The outside half of a vacuum feedthrough's coaxial line ends in a BNC jack; this is its earthed outer conductor. z is measured from the flange's sealing face, towards the air.

- Mouth at z = 48.5, to IEC 61169-8: 9.65 outside, 8.13 bore, two 2 mm studs 11 over, reference plane 8.4 deep.
- Starts at z = 14.7 on a 304 body 12.6 across, over a 10.95 spigot that ends at z = 16.2; welded there.
- Clears a 10 mm welded rim up to z = 20.5.
- Clears a live 6.8 mm cap, z = 26 to 28.5, by at least 0.5 mm for 500 V DC.
- Stops an insulator, 8.15 across, at z = 39.3; its 6.8 step runs on to the reference plane.
- 100 N at the mouth, straight or sideways.
- 300 a year.

Turned and bored from 304, the same steel as the body it is welded to.

The barrel is 12.6 mm across, flush with the body, up to z = 37.4, where the standard 9.65 mm jack begins. The bore steps down from the weld end: 11 mm to z = 21.0, which seats on the spigot and clears the rim's bead; then 8.2 mm for the insulator, 0.7 mm from the live cap. A 7 mm ledge, 0.8 mm thick, does two jobs: its inner side stops the insulator and its outer side is the reference plane.

The studs are left standing when the mill cuts round them, so there is nothing to press in or come loose. That asks for a 4 mm flat round each stud and a shallow groove. The wall under the groove is 0.51 mm.

Sideways, 100 N bends the seam with 3380 N·mm. If the weld is 0.4 mm deep, that is about 75 MPa.

The part in FreeCAD (millimetres):

```python
"""BNC shell."""

import FreeCAD as App
import Part
from FreeCAD import Vector

BARREL_D = 12.6
SEAM_Z = 14.7
SPIGOT_SEAT_D = 11
RIM_Z = 20
BNC_D, BNC_Z, BARREL_Z, EDGE = 9.65, 48.5, 37.4, 0.2
BNC_MOUTH_D, BNC_MOUTH_Z, BNC_BORE_D, REFERENCE_Z = 8.4, BNC_Z - 1, 8.13, BNC_Z - 8.4
STUD_D, STUD_SPAN, STUD_Z = 2, 11, BNC_Z - 4.25
STUD_GROOVE_R, STUD_GROOVE_D = 1.5, 9.15
STUD_FLAT_D = 4  # a flat round each stud
SHELL_BORE_D, LEDGE_D, LEDGE_Z, BEAD_ROOM = 8.2, 7, 39.3, 0.5
SLEEVE_TO = RIM_Z + 0.5


def stepped_round(z, *steps):
    """A stepped round that starts at z; a step is (diameter, the z where it ends)."""
    cylinders = []
    for d, end in steps:
        cylinders.append(Part.makeCylinder(d / 2, end - z, Vector(0, 0, z)))
        z = end
    return cylinders[0].multiFuse(cylinders[1:]).removeSplitter()


def rim(part, d, z):
    """The round edge of diameter d at the height z."""
    circles = [e for e in part.Edges if isinstance(e.Curve, Part.Circle)]
    return [e for e in circles
            if abs(2 * e.Curve.Radius - d) + abs(e.Curve.Center.z - z) < 0.001]


shell = stepped_round(SEAM_Z, (BARREL_D, BARREL_Z), (BNC_D, BNC_Z))
shell = shell.cut(Part.makeTorus(STUD_GROOVE_D / 2 + STUD_GROOVE_R, STUD_GROOVE_R,
                                 Vector(0, 0, STUD_Z)))
shell = shell.cut(stepped_round(SEAM_Z, (SPIGOT_SEAT_D, SLEEVE_TO + BEAD_ROOM),
                                (SHELL_BORE_D, LEDGE_Z), (LEDGE_D, REFERENCE_Z),
                                (BNC_BORE_D, BNC_MOUTH_Z), (BNC_MOUTH_D, BNC_Z)))
shell = shell.cut(Part.makeCone(BNC_BORE_D / 2, BNC_MOUTH_D / 2, 2 * EDGE,
                                Vector(0, 0, BNC_MOUTH_Z - 2 * EDGE)))
shell = shell.removeSplitter()
shell = shell.makeChamfer(EDGE, rim(shell, BNC_D, BNC_Z) + rim(shell, BNC_MOUTH_D, BNC_Z)
                          + rim(shell, BARREL_D, BARREL_Z))
shell = shell.makeChamfer(EDGE, rim(shell, SPIGOT_SEAT_D, SEAM_Z))

for side in (-1, 1):  # bayonet studs
    flat = Part.makeCylinder(STUD_FLAT_D / 2, STUD_D,
                             Vector(side * STUD_GROOVE_D / 2, 0, STUD_Z), Vector(side, 0, 0))
    stud = Part.makeCylinder(STUD_D / 2, (STUD_SPAN - BNC_MOUTH_D) / 2,
                             Vector(side * STUD_SPAN / 2, 0, STUD_Z), Vector(-side, 0, 0))
    shell = shell.cut(flat).fuse(stud).removeSplitter()

result = shell
Part.show(result)
```
